Design the front cover of a muscle-signal amplifier worn on the thigh end of a leg prosthesis. The box's open front is 84 mm wide and 61 mm high with 3 mm corners; take its centre as datum, x to the wearer's outer side and z up. Inside is a circuit board whose front face lies 24.4 mm behind the rim. Four holes at x = ±34, z = ±22 run in line through the board (1.6 mm), 3 mm standoffs and the box's 2 mm back wall, and are open from the rear. A 5 mm light pipe must show at x = -20, z = 6.5, and a thin tool must reach two push buttons at x = -2 and 5, z = -6.5. The board gives off a little heat. Use is dry and indoors, and 10 covers are made a year.

One piece can close the box and clamp the board, so the lid carries four posts, 6.4 mm in diameter and 24.4 mm long, that end on the board's face. Screws come from the rear, and none shows at the front. A 13 mm tapping screw uses 2 + 3 + 1.6 = 6.6 mm on wall, standoff and board, and bites 6.4 mm into the post. The 2.3 mm pilots are 9 mm deep, so it doesn't bottom.

Long posts on a thin plate suit nylon powder printing in PA12, which needs no supports and no mould for ten a year. The plate is 2 mm thick, follows the box's outline and has a 0.8 mm chamfer round its front.

A 5.2 mm hole takes the light pipe, and two 2.5 mm holes lead to the buttons. Six 2 mm holes vent the board. The front also has two slots and a strip raised by 1 mm.

The part in CadQuery (millimetres):

```python
"""Amplifier lid. The origin lies on the knee axis, so the centre of the box's open front is at (0, -53, 71.5); -Y is forward and Z up."""

import cadquery as cq

TAPPING_PILOT = 2.3
POST_D = 6.4
BOARD_T = 1.6
AMP_X, AMP_Y, AMP_Z, AMP_WALL, AMP_R, LID_T = 42, (-53, -22), (41, 102), 2, 3, 2
AMP_HOLES = [(u, v) for u in (-34, 34) for v in (-22, 22)]
AMP_POST = 3
AMP_MID = sum(AMP_Z) / 2
LAMP_AT = (-20, 78)
AMP_KEYS = [(-2, 65), (5, 65)]
LID_SLOT = ((-26, -13), (55, 58))
LID_STRIP = (-38, -29)
LID_VENTS, LID_VENT_D, LID_SLIT = [*[(x, 77) for x in range(-3, 22, 8)], (-3, 87), (5, 87)], 2, ((-13, -11), (63, 70))


def front(y):
    """The plane at y, with X and Z as its axes; it faces forward."""
    return cq.Workplane("XZ", origin=(0, y, 0))


def plate(y, u, v, radius, depth):
    """A plate with rounded corners that spans u in X and v in Z, from y forward by depth."""
    return (
        front(y)
        .center(sum(u) / 2, sum(v) / 2)
        .rect(u[1] - u[0], v[1] - v[0])
        .extrude(depth)
        .edges("|Y")
        .fillet(radius)
    )


face, board = AMP_Y[0] - LID_T, AMP_Y[1] - AMP_WALL - AMP_POST - BOARD_T
post_places = [(u, AMP_MID + v) for u, v in AMP_HOLES]

lid = plate(AMP_Y[0], (-AMP_X, AMP_X), AMP_Z, AMP_R, LID_T).faces("<Y").edges().chamfer(0.8)
lid = lid.union(plate(face + 1, LID_STRIP, (AMP_Z[0] + 1.5, AMP_Z[1] - 1.5), 1.5, 2))   # raised strip
lid = lid.union(front(board).pushPoints(post_places).circle(POST_D / 2).extrude(board - AMP_Y[0]))
lid = lid.cut(front(board).pushPoints(post_places).circle(TAPPING_PILOT / 2).extrude(9))

lid = (
    lid.copyWorkplane(front(face))
    .pushPoints([LAMP_AT]).hole(5.2, LID_T)
    .copyWorkplane(front(face))
    .pushPoints(AMP_KEYS).hole(2.5, LID_T)                 # reach the reset and boot keys
    .copyWorkplane(front(face))
    .pushPoints(LID_VENTS).hole(LID_VENT_D, LID_T)
)
for slot, radius in ((LID_SLOT, 1.2), (LID_SLIT, 0.8)):
    lid = lid.cut(plate(face, *slot, radius, -LID_T))

result = lid
```
